- Sprung second earth contact on the top of a plug-in busway box, indoors and dry.
- Datum: the case's top face, midway between two 8 mm holes that lie 52 mm apart, front to back. The top is 1.5 mm thick.
- The busway's earth face comes to rest 13 mm up. Before that the shoe must stand at 15 mm, so it yields 2 mm.
- A spring round each hole, 9 mm inside and 11 mm outside, is 9 mm long with the shoe up. Together they press with 28 N, then 45 N.
- A 6 mm² copper earth lead with an M4 ring joins it inside the case.
- A latch plate, up to 2.9 mm high, slides under the front half. A slot in it, 13 mm wide, clears the front post and spring.
- Room: a rail 65 mm behind; a catch over the front end, from 53 mm forward, 11.8 mm up.
- 3,000 pieces a year.

The shoe needs a rounded contact face, spring seats and guide posts in one conductive piece. Die-cast zinc gives all of these from one mould without a slide. Nickel plating keeps the surface conductive.

- **Ridge:** 10 mm radius and 75 mm long, it meets the earth face along a line. Its crown stands 15 mm above the case.
- **Plate:** 23 × 121 mm, hollowed to a 1.5 mm roof with 2 mm sides. Its rim starts 5 mm up, so after 2 mm of travel it still clears the latch plate.
- **Posts:** 7.7 mm at the root, tapering to 7.3 mm, they slide in the 8 mm holes and centre the springs. A screw and washer under each post keep the shoe captive.
- **Current:** round its M4 thread a post has 30 mm² of zinc, worth about 8 mm² of copper against the lead's 6 mm².

The ridge is cored only between the posts, so the tapped holes end in solid metal.

The model, in build123d:

```python
"""Earth shoe. Its z = 0 is the plate's rim, 5 mm above the case's top face."""

from build123d import *

CUT, COMMON = Mode.SUBTRACT, Mode.INTERSECT
SIDES = (-1, 1)
HEIGHT = 108
SHEET = 1.5
CEILING = HEIGHT - SHEET
SHOE_Z = 113
SHOE_W, SHOE_L, SHOE_H, RIDGE_R, RIDGE_L = 23, 121, 5.5, 10, 75
SHOE_POST_Y = 26
SHOE_SEAT = 4
THREAD_L = 10.5


def rect(x0, y0, x1, y1):
    return [(x0, y0), (x1, y0), (x1, y1), (x0, y1)]


def centred(x, y, w, h):
    return rect(x - w / 2, y - h / 2, x + w / 2, y + h / 2)


def raised(sketch, z0, z1, draft=0, mode=Mode.ADD, on=Plane.XY, blend=0):
    """Extrudes a sketch from z0 to z1, narrowing by the draft, its far edges rounded by the blend."""
    solid = Solid.extrude_taper(sketch.face(), (0, 0, abs(z1 - z0)), draft) if draft else Solid.extrude(sketch.face(), (0, 0, abs(z1 - z0)))
    if blend:
        solid = solid.fillet(blend, solid.edges().group_by(Axis.Z)[-1])
    add(on.offset(z0) * (solid if z1 > z0 else solid.mirror(Plane.XY)), mode=mode)


def pad(points, z0, z1, r=0, **how):
    """A boss or pocket with this outline and corner radius."""
    with BuildSketch() as s:
        Polygon(*points)
        if r:
            fillet(s.vertices(), r)
    raised(s.sketch, z0, z1, **how)


def pegs(places, d, z0, z1, **how):
    """Round bosses or holes."""
    for place in places:
        with BuildSketch() as s, Locations(place):
            Circle(d / 2)
        raised(s.sketch, z0, z1, **how)


def tapped(places, z, depth):
    """Blind M4 holes upward from z."""
    pegs(places, 4, z, z + depth, mode=CUT)
    pegs(places, 3.3, z, z + depth + 2.5, mode=CUT)


posts = [(0, s * SHOE_POST_Y) for s in SIDES]
with BuildPart() as p:
    pad(centred(0, 0, SHOE_W, SHOE_L), 0, SHOE_H, r=5, draft=2)
    fillet(p.edges().group_by(Axis.Z)[-1], 0.8)
    with BuildPart() as ridge:
        pegs([(0, 0)], 2 * RIDGE_R, -RIDGE_L, RIDGE_L, on=Plane.XZ)
        pad(centred(0, 0, SHOE_W, RIDGE_L), SHOE_SEAT, RIDGE_R + 1, draft=5, mode=COMMON)
        fillet(ridge.edges().filter_by(GeomType.ELLIPSE), 0.6)
    pad(centred(0, 0, SHOE_W - 4, SHOE_L - 4), 0, SHOE_SEAT, r=3, draft=3, blend=0.6, mode=CUT)
    pad(centred(0, 0, 10, 38), SHOE_SEAT, 7, r=2, draft=10, blend=0.6, mode=CUT)
    for post in posts:
        pegs([post], 7.7, SHOE_SEAT, CEILING - SHOE_Z, draft=1)
        fillet(p.edges(Select.LAST).group_by(Axis.Z)[-1], 0.5)
    tapped(posts, CEILING - SHOE_Z, THREAD_L)

result = p.part
```
